When a probe head is opened for repair, its 128 loose needles must stay upright and apart. This part does that, and must insulate.

Datum: chip centre, seen from below, with x to the right and y up. Needles are 0.103 mm wire; tips lie at:
- y 11.6: 24 at 0.8 pitch, centred
- 0.4 pitch: y 8.6, groups of 10, 6, 6 centred on x −4.4, 1.2, 6.4; y 0.8, groups of 8, 20, 6 on −8, 0, 8.4; y −9, 48 centred

Each needle is dropped in tip first, straight above its tip position. Once seated, its bow crosses this part 1.22 mm towards −y. The head is 1.95 mm above, 2 mm from the tip position towards −y, and must stay within 0.1 mm sideways in x; the tip's guide hole, 0.12 mm wide and 0.65 mm deep, is 4.1 mm below.

Room: 0.1 mm high, 25.6 × 28.6 mm with corners of 3.5 mm radius, plus a slot 53.6 × 7 mm along x. A ledge round a 23 × 26 mm opening carries it. Pins: 2.5 mm at (24, 0), 2 mm at (−24, 0). Up to 85 °C. 100 a year.

With 0.1 of height to fit in, only a film will do. Polyimide 0.05 thick insulates, stands 85 °C and leaves 0.05 of float. All slots, pin holes and the outline are laser-cut in one set-up, so their places agree.

- **Slots:** one for each needle, along y, with end centres 1.22 apart. The tip drops through one end, and the seated bow stands at the other.
- **Slot width:** 0.15, which leaves the wire 0.024 each side. A loose needle can lean 0.017 / 0.65 = 0.026 in its guide hole and turn about its tip the other way. Measured from the hole's middle, the lean takes the bow back 0.026 × 4.43 = 0.115 at the slot, so the turn can move it 0.115 + 0.024 = 0.139. At the head the two come to 0.139 × 2 / 1.22 − 0.026 × 6.38 = 0.062, which leaves 0.038 of the 0.1 for pin play and errors of place. Between slots at 0.4 pitch, 0.25 of film remains.
- **Outline:** 25 × 28, resting 1 mm on the ledge all round, with ears 6 wide and 53 across that reach the pins.
- **Pin holes:** 2.52 round, and a 2.02 slot 0.2 longer than wide. The unequal pins stop a half turn but not an upside-down sheet, so the slots are checked against the guide holes.

CAD program (CadQuery, mm):

```python
"""Holder sheet. It sits on the plate dowels; its slots keep each bow in its own plane, and each head under its hole.

The origin is the chip centre, on the sheet's upper face; +Z points down, towards the tips.
"""

from math import cos, radians, sin
import cadquery as cq


def ring_of(radius, count, start=0):
    angles = [radians(start + 360 * k / count) for k in range(count)]
    return [(radius * cos(a), radius * sin(a)) for a in angles]


def spaced(count, pitch, middle=0):
    return [middle + (k - (count - 1) / 2) * pitch for k in range(count)]


SLIP = 0.02
GROWTH = 0.2  # the second hole of a loose piece is so much longer than wide
NEEDLE_PITCH = 0.4
OPEN_ROW = (11.6, 24)  # y, needles at twice the pitch
CLOSE_ROWS = [(8.6, -4.4, 10), (8.6, 1.2, 6), (8.6, 6.4, 6), (0.8, -8, 8), (0.8, 0, 20), (0.8, 8.4, 6), (-9, 0, 48)]  # y, middle, needles
TIPS = [(x, OPEN_ROW[0]) for x in spaced(OPEN_ROW[1], 2 * NEEDLE_PITCH)] + [
    (x, y) for y, middle, count in CLOSE_ROWS for x in spaced(count, NEEDLE_PITCH, middle)]
PLATE_DOWELS = ring_of(24, 2)
DOWEL_D = 2
PLATE_DOWEL_DS = (2.5, DOWEL_D)  # unequal, to key the guide plates and the holder sheet
CHAMBER_R = 3.5
FILM = (25, 28)
FILM_T = 0.05
FILM_SLOT = (1.22, 0.15)
FILM_EARS = (53, 6)


def dowel_holes(body, places, sizes, depth):
    """A round hole, and a slot that points at it."""
    slot_d = sizes[-1] + SLIP
    return (
        body.pushPoints([places[0]])
        .circle((sizes[0] + SLIP) / 2)
        .pushPoints([places[1]])
        .slot2D(GROWTH + slot_d, slot_d)
        .cutBlind(depth)
    )


ears = cq.Workplane("XY").slot2D(*FILM_EARS).extrude(FILM_T)

sheet = (
    cq.Workplane("XY")
    .box(*FILM, FILM_T, centered=(True, True, False))
    .edges("|Z")
    .fillet(CHAMBER_R)
    .union(ears)
)
sheet = dowel_holes(sheet, PLATE_DOWELS, PLATE_DOWEL_DS, FILM_T)
sheet = (
    sheet.pushPoints([(x, y - FILM_SLOT[0] / 2) for x, y in TIPS])
    .slot2D(sum(FILM_SLOT), FILM_SLOT[1], 90)
    .cutBlind(FILM_T)
)

result = sheet
```
